The free end of a swinging cradle turns in this pedestal, whose sole lies 107 mm under the tilt axis and is held by M6 screws 82 mm across and 46 mm along. Along the axis from the foot's middle, positive away from the cradle, the cradle's flange turns at -28, a 40 × 62 × 7 shaft seal stands at -26.5 to -19.5, and a ball bearing 62 mm across and 14 mm wide at -12 to +2, which must slide along the axis; a lid with a 62 mm spigot and an 81.4 × 3 mm flange, on four M3 on 74 mm, closes the far end at +27.5. Besides 0.5 kN of radial load it holds an 8 mm stop pin, 39.5 mm under the axis and standing out 5.5 mm toward the cradle, which meets 160 N m in an overrun; coolant that passes the seal must drain, and 300 a year are wanted.

Bearing, seal and lid all measure 62 mm, so one bore right through serves them. It is fine-bored in one pass, keeps seal and bearing in line, and has no shoulder to stop the bearing sliding.

The pedestal is sand cast in A356: a barrel on a cross-shaped leg and a foot. The barrel is 94 mm across, which leaves 5.5 mm round the lid's recess. The rib backs the pin's hole from below; 4.5 mm remain toward the bore, and 3.5 mm at its chamfered mouth. In an overrun the pin carries 160 / 0.0395 = 4 kN. Sunk 24.5 mm deep, it presses the aluminium with roughly 100 MPa at the hole's mouth, which A356-T6 bears.

A 3 mm weep hole enters between seal and bearing, at -17, and slopes down beside the rib, 30° under the horizontal. Its lower edge starts at the bore's lowest point; a radial hole 30° to one side of that point would leave a pool 3.4 mm deep beside the bearing. 3.4 mm remain to the pin's hole. The lid's flange lies flush in a recess 82 mm across and 3 mm deep. Spot faces give the screw heads a flat seat 15 mm over the sole.

The model, in FreeCAD:

```python
"""Tail pedestal, drawn with z along the tilt axis, positive away from the cradle, and y up; z = 0 is the foot's middle."""

import math

import FreeCAD as App
import Part
from FreeCAD import Vector

FIT = 0.02
GAP = 0.5  # more stock under the sole, for what the draft takes away
DRAFT, STOCK, BLEND = 1, 3, 2.5  # castings: degrees, machining stock, inside corners
CLEAR = {3: 3.4, 4: 4.5, 5: 5.5, 6: 6.6, 25: 25.5}
PITCH = {3: 0.5, 4: 0.7, 5: 0.8, 6: 1, 25: 1.5}
LEAD_IN = 1
TAP_ROOM, CONE = 2.5, 0.18  # pitches drilled beyond a blind thread; a drill's point, as a share of its diameter
TAIL_TAP = (3, 8)
BASE_T = 21
AXIS_Z = 129
SOLE, TAIL_SHIM = BASE_T - AXIS_Z, 1  # the tail has no dowels: it is clocked to the tilt axis on a shim that is ground to suit
TAIL_SOLE = SOLE + TAIL_SHIM
FOOT, LEG, RIB, SCREWS = (97, 62), (64, 26), (32, 55), (82, 46)  # across and along the tilt axis
FOOT_T = 18
FOOT_CORNER = 4
SEAT_T, SEAT_D, SEAT_H, SEAT_OFF = 16, 46, 4, 12
TAIL_D, TAIL_FRONT, TAIL_REAR = 94, -27.5, 27.5
BALL_OD = 62
WEEP_D, WEEP_Z, WEEP_ANGLE = 3, -17, -30  # drains and vents the room between seal and bearing
STOP_R = 39.5
STOP_D = 8
STOP_IN = 24.5
LID_D, LID_PCD, LID_SCREWS = 82, 74, 4
LID_T = 3

X, Y, Z = Vector(1, 0, 0), Vector(0, 1, 0), Vector(0, 0, 1)


def turned(corners):
    """A piece turned about the z axis, from the corners (diameter, z) of its half section."""
    points = [Vector(d / 2, 0, z) for d, z in corners]
    return Part.Face(Part.makePolygon(points + points[:1])).revolve(Vector(), Z, 360)


def circle(pcd, count, z=0):
    """Evenly spaced places on a bolt circle."""
    angles = [math.radians(360 * k / count) for k in range(count)]
    return [Vector(pcd / 2 * math.cos(a), pcd / 2 * math.sin(a), z) for a in angles]


def tapped(m, depth):
    """A blind thread going down from z = 0, in its deeper tap drill hole."""
    core, floor = m - PITCH[m], -depth - TAP_ROOM * PITCH[m]
    return turned([(0, 0), (m, 0), (m, -depth), (core, -depth), (core, floor), (0, floor - CONE * core)])


def reamed(d, depth):
    """A blind reamed hole going down from z = 0."""
    return turned([(0, 0), (d, 0), (d, -depth), (0, -depth - CONE * d)])


def lead_in(d, place, direction, size=LEAD_IN):
    """The chamfer of a bore that a seal passes or a hand meets."""
    return Part.makeCone(d / 2 + size, d / 2, size, place, direction)


def rectangle(across, bottom, top, z, inset=0):
    x, low, high = across / 2 - inset, bottom + inset, top - inset
    return Part.makePolygon([Vector(-x, low, z), Vector(x, low, z), Vector(x, high, z), Vector(-x, high, z), Vector(-x, low, z)])


def drafted(across, bottom, top, along):
    """The two halves of a block with its full section at z = 0, drafted both ways from there."""
    h, x = along / 2, across / 2
    inset = h * math.tan(math.radians(DRAFT))
    # a wedge tapers along its y axis, which is then turned up to z
    rear = Part.makeWedge(-x, 0, -top, -top + inset, -x + inset, x, h, -bottom, -bottom - inset, x - inset)
    front = Part.makeLoft([rectangle(across, bottom, top, 0), rectangle(across, bottom, top, -h, inset)], True, True)
    return [rear.rotated(Vector(), X, 90), front]


def inside_corners(part):
    edges = []
    for edge in part.Edges:
        faces = part.ancestorsOfType(edge, Part.Face)
        if len(faces) != 2:
            continue
        middle = edge.valueAt((edge.FirstParameter + edge.LastParameter) / 2)
        a, b = [face.normalAt(*face.Surface.parameter(middle)) for face in faces]
        if a.dot(b) < 0.95 and part.isInside(middle + (a - b) * 0.05, 1e-6, False):
            edges.append(edge)
    return edges


def casting(barrel):
    """A pedestal as cast: foot, leg and rib under its barrel, all drafted from the parting at z = 0."""
    rear, front = drafted(FOOT[0], TAIL_SOLE - STOCK - GAP, SOLE + FOOT_T, FOOT[1])
    cast = rear.fuse(front).removeSplitter().Solids[0]
    corners = [e for e in cast.Edges
               if abs(e.CenterOfMass.z) > FOOT[1] / 2 - 0.01 and abs(e.CenterOfMass.x) > 1]
    cast = cast.makeChamfer(FOOT_CORNER, corners)
    for across, along in LEG, RIB:
        cast = cast.multiFuse(drafted(across, SOLE + FOOT_T / 2, 0, along)).removeSplitter().Solids[0]
    cast = cast.fuse(barrel).removeSplitter().Solids[0]
    return cast.makeFillet(BLEND, inside_corners(cast))


def machine_foot(piece):
    """Sole, screw seats and screw holes."""
    below = Vector(-FOOT[0], TAIL_SOLE - 2 * STOCK, -FOOT[1])
    piece = piece.cut(Part.makeBox(2 * FOOT[0], 2 * STOCK, 2 * FOOT[1], below))
    for i in (-1, 1):
        for j in (-1, 1):
            x, z = i * SCREWS[0] / 2, j * SCREWS[1] / 2
            piece = piece.cut(Part.makeCylinder(CLEAR[6] / 2, FOOT_T, Vector(x, SOLE, z), Y))
            seat = Vector(x + i * SEAT_OFF, SOLE + SEAT_T, z + j * SEAT_OFF)
            piece = piece.cut(Part.makeCylinder(SEAT_D / 2, SEAT_H, seat, Y))  # spot face under each head
    return piece


def tail_casting():
    front, rear, slope = TAIL_FRONT - STOCK, TAIL_REAR + STOCK, 2 * math.tan(math.radians(DRAFT))
    bore = BALL_OD - 2 * STOCK - 1
    barrel = turned([(0, rear), (TAIL_D - rear * slope, rear), (TAIL_D, 0), (TAIL_D + front * slope, front), (0, front)])
    core = turned([(0, rear), (bore + 1.5 * rear * slope, rear), (bore, 0), (bore - 1.5 * front * slope, front), (0, front)])
    return casting(barrel).cut(core)


pedestal = machine_foot(tail_casting())
for z in TAIL_REAR, TAIL_FRONT - 2 * STOCK:
    pedestal = pedestal.cut(Part.makeCylinder(TAIL_D / 2 + 2 * BLEND, 2 * STOCK, Vector(0, 0, z)))
pedestal = pedestal.removeSplitter()

# bearing bore and the lid's recess
lid_seat = TAIL_REAR - LID_T
pedestal = pedestal.cut(Part.makeCylinder(BALL_OD / 2, TAIL_REAR - TAIL_FRONT + 2, Vector(0, 0, TAIL_FRONT - 1)))
pedestal = pedestal.cut(Part.makeCylinder(LID_D / 2, LID_T + 1, Vector(0, 0, lid_seat)))
pedestal = pedestal.cut(lead_in(BALL_OD, Vector(0, 0, lid_seat), -Z))
pedestal = pedestal.cut(lead_in(BALL_OD, Vector(0, 0, TAIL_FRONT), Z))

for place in circle(LID_PCD, LID_SCREWS, lid_seat):
    pedestal = pedestal.cut(tapped(*TAIL_TAP).translated(place))

stop = reamed(STOP_D - FIT, STOP_IN).rotated(Vector(), Y, 180)
pedestal = pedestal.cut(stop.translated(Vector(0, -STOP_R, TAIL_FRONT)))  # stop pin

outward = Vector(math.cos(math.radians(WEEP_ANGLE)), math.sin(math.radians(WEEP_ANGLE)), 0)
lowest = Vector(0, -BALL_OD / 2, WEEP_Z)  # the weep hole's lower edge starts here, so that no pool stays
middle = lowest + Z.cross(outward) * (WEEP_D / 2)
weep = Part.makeCylinder(WEEP_D / 2, TAIL_D / 2, middle - outward * WEEP_D, outward)
pedestal = pedestal.cut(weep)

result = pedestal.removeSplitter()
Part.show(result)
```
